The outer vacuum wall of a turbomolecular pump, 400 a year, must hold the fragments if the rotor bursts with about 90 kJ, and carries the 33 kg pump from its inlet, axis upright or horizontal. Heights are from the base's joint face: a 225.84 mm spigot rises 18 mm, with an O-ring standing out to 227.6 mm across; twelve M8 threads lie on a 252 mm circle, for 25 mm screws on 15 mm washers; spacer rings of 225.8 mm end in a seat at 154 mm, where a 2.5 mm O-ring must be squeezed to 2 mm; 216 mm blades turn up to 168 mm and need 1 mm of radial gap; a stainless inlet flange with a 253 mm bore sits from 172 to 179.5 mm, below a screen that is open over 250 mm. Process gas and 1e-9 mbar are inside, and the flange is baked at 120 °C.

The wall has to be tight, weldable and tough in a burst, so it is stainless steel 304, turned from thick tube and drilled. The flange can then be welded on, which spares a rubber seal at the inlet.

One 226 mm bore centres on the spigot and guides the spacers. Its mouth opens to 228 mm, so it slides over the O-ring at 227.6 mm. A shoulder at 156 mm squeezes the upper O-ring to 2 mm, and above it the bore narrows to 218 mm, 1 mm clear of the blades. From 168 mm it flares to the screen's 250 mm.

The wall is 7.5 mm thick from 56 mm up to the shoulder. Lower down the washers reach in to radius 126 − 7.5 = 118.5 mm, where a full wall would stand at 120.5. The neck there is 3.5 mm thick, up to 52 mm, so a screw can also lift out beneath the thick wall. It is the weak place in a burst, which has to be tested.

The part in CadQuery (millimetres):

```python
"""Casing, inlet up. The base's joint face lies at z = 112."""

import cadquery as cq

METRIC = {3: (0.5, 5.5, 2.5, 3.4), 4: (0.7, 7, 3, 4.5), 5: (0.8, 8.5, 4, 5.5), 6: (1, 10, 5, 6.6), 8: (1.25, 13, 6, 9)}
slip = 0.05
edge = 0.8
inlet_z = 300
inlet_t = 16
screen_z = 291.5
mesh_r = 125
casing_r, neck_r, neck_z, rim_r, flange_t = 120.5, 116.5, 168, 134, 10
casing_screws = (126, 12, 15)
casing_bore_r, throat_r, shoulder_z = 113, 109, 268
seam_r = 126.5  # the inlet flange is TIG welded 3 deep from inside and stitched outside; the weldment is then turned
rotor_z = 280
joint_z = 112


def turned(section):
    return cq.Workplane("XZ").polyline(section).close().revolve(360, (0, 0, 0), (0, 1, 0))


flange_z = joint_z + flange_t
under_inlet_z = inlet_z - inlet_t
casing_outside = [(rim_r - edge, joint_z), (rim_r, joint_z + edge), (rim_r, flange_z - edge), (rim_r - edge, flange_z),
                  (neck_r, flange_z), (neck_r, neck_z - 4), (casing_r, neck_z),
                  (casing_r, under_inlet_z - 10), (casing_r + 8, under_inlet_z),  # cone under the inlet flange
                  (seam_r - slip, under_inlet_z), (seam_r - slip, screen_z)]
casing_inside = [(casing_bore_r + 1, joint_z), (casing_bore_r, joint_z + 3), (casing_bore_r, shoulder_z), (throat_r, shoulder_z),
                 (throat_r, rotor_z), (mesh_r, screen_z)]

screw_r, screw_count, screw_angle = casing_screws
screw_holes = (
    cq.Workplane("XY", origin=(0, 0, joint_z))
    .polarArray(screw_r, screw_angle, 360, screw_count)
    .circle(METRIC[8][3] / 2)
    .extrude(flange_t)
)

casing = turned(casing_outside + casing_inside[::-1]).cut(screw_holes)

result = casing
```
